A measuring machine's base has a sheet skirt, 750 mm wide and 185 mm high. It slides on from the front, past a column, so its rear and part of its top stay open. This part closes both, and is fitted last, from behind.

Datum: the middle of the skirt's lower rear edge, with this part on. Without it the skirt ends 1.5 mm further forward.

- The top has a slot 410 mm wide, open to the rear.
- In the slot stands the column's cover, 220 mm wide, whose lower edge is 170 mm up. Its position may vary by 2 mm.
- A fixed cover plate begins 210 mm forward of the rear face.
- The skirt stands on a cabinet that is open at the top. The cabinet's rear wall ends level with the skirt's lower edge, 13 mm forward of the rear face, and 19 mm between x ±235. The skirt's sides are turned in along the bottom as far as x ±320.
- The skirt's sides have M4 threads at x ±359, heights 40 and 145 mm.
- It keeps dust and fingers out. It carries nothing but itself.
- 200 a year, painted.

One sheet can close the rear and the top if part of it folds forward. The back is 750 x 185 mm. From its upper edge two tongues, each 92 mm wide, bend forward on either side of the column and fill the slot. They are 207.5 mm long and stop 2.5 mm short of the cover plate.

Between them the edge is cut down to 167.5 mm over a width of 225 mm. That leaves 2.5 mm round the column's cover, for its 2 mm of variation. Toward the slot's sides 0.5 mm is enough, as both belong to the skirt. Small reliefs beside the bends keep the sheet from tearing.

At the bottom a plain edge doesn't keep fingers out. Between it and the cabinet's rear wall a slit stays open, 11.5 mm wide and 17.5 mm in the middle. So the lower edge has a lip 630 mm wide, bent 20 mm forward over the wall, with the same reliefs at its ends. It stops 5 mm short of the skirt's turned-in sides. Its underside lies 1 mm above the skirt's lower edge, or it can catch on the wall as the part slides on. The screws' play can take 0.5 mm of that.

In 1.5 mm DC01 a tongue sags about 0.5 mm under its own weight. It would bend if someone leaned on it, which I accept for a cover at the back. Four 5 mm holes leave the M4 screws some play. It is laser-cut, bent and powder coated.

CAD program (CadQuery, mm):

```python
"""Skirt back."""

import cadquery as cq

SIDES = (-1, 1)
T = 1.5  # covers; also their inside bend radius
ROOT = 4  # from a flange's outer face to the edge of its plate
RELIEF = 2
CAB_TOP = 490
SKIRT_W = 750
SKIRT_FRONT = -537
SKIRT_L = 1200
SKIRT_H = 185
SKIRT_REAR = SKIRT_FRONT + SKIRT_L
OPENING_W = 410
SKIRT_BACK_X = 359
SKIRT_BACK_Z = (40, 145)
CLAD_PLAY = 2.5
WAY_REAR = 453
CLAD_W = 220
CLAD_Z = 660
LIP_W = 630  # between the turned-in edges of the skirt's sides
LIP_L = 20
LIP_Z = 1  # clears the top of the cabinet's rear wall


def flange(start, end, z, out, length):
    """A square flange toward the front, from x = start to end, with its outer face at z; out is 1 at a top edge, -1 at a bottom edge."""
    return (
        cq.Workplane("YZ", origin=(start, 0, 0))
        .moveTo(0, z - out * ROOT)
        .lineTo(0, z - out * 2 * T)
        .tangentArcPoint((-2 * T, z), relative=False)
        .lineTo(-length, z)
        .lineTo(-length, z - out * T)
        .lineTo(-2 * T, z - out * T)
        .tangentArcPoint((-T, z - out * 2 * T), relative=False)
        .lineTo(-T, z - out * ROOT)
        .close()
        .extrude(end - start)
    )


inner, outer = CLAD_W / 2 + CLAD_PLAY, OPENING_W / 2 - 0.5
opening_h = SKIRT_H - (CLAD_Z - CAB_TOP - CLAD_PLAY)

back = (
    cq.Workplane("XZ")
    .moveTo(0, SKIRT_H / 2)
    .rect(SKIRT_W, SKIRT_H)
    .extrude(T)
    # Opening and flange reliefs in the top edge
    .moveTo(0, SKIRT_H)
    .rect(2 * inner, 2 * opening_h)
    .cutBlind(T)
    .moveTo(0, SKIRT_H)
    .rect(2 * (outer + RELIEF), 2 * ROOT)
    .cutBlind(T)
    # Room for the lip in the bottom edge
    .moveTo(0, 0)
    .rect(LIP_W + 2 * RELIEF, 2 * (LIP_Z + ROOT))
    .cutBlind(T)
    .pushPoints([(s * SKIRT_BACK_X, z) for s in SIDES for z in SKIRT_BACK_Z])
    .circle(5 / 2)
    .cutBlind(T)
)
for s in SIDES:
    back = back.union(flange(s * inner, s * outer, SKIRT_H, 1, SKIRT_REAR - WAY_REAR - CLAD_PLAY))
# The lip closes the slit behind the cabinet's rear wall
back = back.union(flange(-LIP_W / 2, LIP_W / 2, LIP_Z, -1, LIP_L))

result = back
```
